Each track roller's hub is open at its outer end, and its bearings have to be kept from stones and slurry. Design the cover.

The hub's face is 82 mm across with a 52 mm bore. It has three M5 threads, 11 mm deep, on a 66 mm circle, and a rubber gasket that seats at 0.8 mm. In the bore, a fixed bolt ends 1 mm below the hub's face. Outward, the track's edge is 17 mm beyond that face; cover and screw heads should stay well inside it, where the track shields them from walls and kerbs.

The cover turns with the hub, carries no working load and is knocked by stones. It has to come off with a screwdriver. 1,200 a year.

Since the bolt inside ends below the hub's face, the cover needs no dome. A flat disc clears it by 1.8 mm with the gasket seated, and a flat disc is a single laser cut with no tool to pay for.

I use 3 mm S355. It has to press the gasket evenly between three screws that are 57 mm apart and take stones without denting onto the bolt.

It is 82 mm across, flush with the hub, so no edge stands out to catch mud. The three holes are 5.5 mm on the 66 mm circle, half a millimetre over the screws. With M5 pan heads the stack ends 7.5 mm outside the hub's face, which leaves 9.5 mm to the track's edge. The burr is tumbled off before painting, so the cut edge doesn't nick the gasket.

The model, in CadQuery:

```python
"""Hub cap."""

import cadquery as cq

RIBS = 3
ROAD_HUB_D = 82
HUB_CAP_T = 3
CAP_PCD = 66
CAP_HOLE = 5.5

thickness = HUB_CAP_T

result = (
    cq.Workplane("XY")
    .circle(ROAD_HUB_D / 2)
    .polarArray(CAP_PCD / 2, 0, 360, RIBS)
    .circle(CAP_HOLE / 2)
    .extrude(thickness)
)
```
